A hose reel's latch pawl swings on this pin, which stands out from the frame. The pawl is 10 mm thick with a 12 mm bore, and its near face must run 32.2 mm from the face of a 6.35 mm steel plate. The plate has a reamed 12 mm hole for the pin. Directly behind it lies a 2.66 mm panel with an 11 mm hole, and the space beyond is free. On the pawl's side, the spool's disc turns 54 mm from the plate, and nuts standing up to 9 mm off it pass 12 mm from the pin's axis. When latched, the pawl pushes across the pin with 330 N, 37 mm from the plate, and swings up to 55° each way. It must come off for service. The reel is used outdoors; 1,500 pins a year.

The pin is a cantilever: 330 N x 37 mm = 12.2 N m at the plate. I turn it from 28.575 mm hexagon bar and leave the hexagon standing for 32 mm. That one collar spaces the pawl, takes a spanner and gives a broad seat. A clamp force above 12.2 N m/14.3 mm, about 850 N, stops it tipping, and the M10 thread through the panel gives far more with a nut.

A pilot, 11.92 mm in diameter and 6 mm long, sits in the reamed hole and takes the side load off the thread. The journal has the same diameter, so the pawl turns with 0.08 mm clearance. Beyond it, a groove of 9 mm diameter takes a snap-on clip and leaves the pawl 0.4 mm of end play.

Free-cutting steel 11SMnPb30 suits the turning, and zinc plating protects it. The end stands 46.4 mm out, 7.6 mm short of the disc, and the nuts pass 6 mm beside it.

CAD program (CadQuery, mm):

```python
"""Pawl pin."""

import math

import cadquery as cq

PAWL_T = 10
PAWL_BORE = 12
PIVOT_HEX, PIVOT_COLLAR, PIVOT_PILOT, PIVOT_THREAD, CLIP_D, CLIP_T = 28.575, 32, 6, 18, 9, 1.1
PIVOT_D, CLIP_AT, CLIP_GROOVE = PAWL_BORE - 0.08, PIVOT_COLLAR + PAWL_T + 0.4, CLIP_T + 0.05
PIVOT_TOP = CLIP_AT + 4


def turned(*corners):
    """A solid about z, from the (r, z) corners of its half section."""
    return cq.Workplane("XZ").polyline(corners).close().revolve(360, (0, 0, 0), (0, 1, 0))


def stud_end(d, pitch, length):
    """Corners of a thread that hangs from z = 0, with its chamfer and its relief."""
    core, relief = d / 2 - 0.75 * pitch, 1.6 * pitch
    return [(0, -length), (core, -length), (d / 2, 0.75 * pitch - length), (d / 2, -relief), (core, -relief), (core, 0)]


def hexagon(flats, height):
    """Hexagon bar on z = 0, its corners chamfered at 30 degrees."""
    r, corner = flats / 2, flats / 10
    return (
        cq.Workplane("XY")
        .polygon(6, flats / math.cos(math.pi / 6))
        .extrude(height)
        .intersect(turned((0, 0), (r, 0), (r + corner, corner * 0.58), (r + corner, height - corner * 0.58), (r, height), (0, height)))
    )


r, groove = PIVOT_D / 2, CLIP_AT + CLIP_GROOVE
stud = [(x, z - PIVOT_PILOT) for x, z in stud_end(10, 1.5, PIVOT_THREAD)]
pin = turned(*stud, (r - 0.5, -PIVOT_PILOT), (r, 0.5 - PIVOT_PILOT), (r, CLIP_AT), (CLIP_D / 2, CLIP_AT), (CLIP_D / 2, groove), (r, groove),
             (r, PIVOT_TOP - 0.5), (r - 0.5, PIVOT_TOP), (0, PIVOT_TOP))

result = pin.union(hexagon(PIVOT_HEX, PIVOT_COLLAR))
```
